Two joints in a handler's boom head turn on identical pins: the fixed end of the tilt cylinder and the pivot of its rocker. That makes 600 pins a year.

Each pin sits in two bosses with a 50 mm bore, 75 mm long and 170 mm apart. A 13 mm cross hole runs through each boss, 16 mm from its outer end. Between the bosses turns a part 168 mm wide, also bored 50 mm.

The cylinder pushes with up to 416 kN at relief pressure, and with about 213 kN when it holds the rated pallet. The rocker's pin takes up to 440 kN, through a 75 mm bush at each end. The pin must not turn or creep in its bosses, must come out to one side for service, and must not stand out beyond the bosses. It works outdoors, greased.

This is a plain bar with no head: 320 mm long, flush with the outer ends of both bosses. It can be driven out to either side.

The diameter is 49.7 mm, which gives 0.3 mm of play in the bores. A 13 mm cross hole, 16 mm from one end, lines up with the boss so that an M12 bolt stops both turning and creeping. One bolt is enough, so the other end stays undrilled. Both ends have 2 mm chamfers to find the bores.

Shear is at most 440,000 / (2 x 1,940) = 113 MPa. Bending decides, at the cylinder. With the load spread over the 168 mm and the pin held at the boss edges it is about 740 MPa, and 380 MPa with the rated pallet. That calls for 42CrMo4, turned, then hardened and tempered to 32 HRC, about 1,000 MPa tensile strength. The margin at relief pressure is small and should be proved by a load test. Zinc plating keeps off rust.

The model, in CadQuery:

```python
"""Head pin."""

import cadquery as cq

HOUSING_L = 168
BOSS_L = 75
CROSS_HOLE = 16
BOSS_END = HOUSING_L / 2 + 1 + BOSS_L
PIN_PLAY = 0.3

d = 50
length = 2 * BOSS_END

cross_hole = (
    cq.Workplane("YZ", origin=(0, 0, length / 2 - CROSS_HOLE))
    .circle(6.5)
    .extrude(d / 2, both=True)
)

result = (
    cq.Workplane("XY")
    .circle((d - PIN_PLAY) / 2)
    .extrude(length / 2, both=True)
    .edges("%CIRCLE")
    .chamfer(2)
    .cut(cross_hole)
)
```
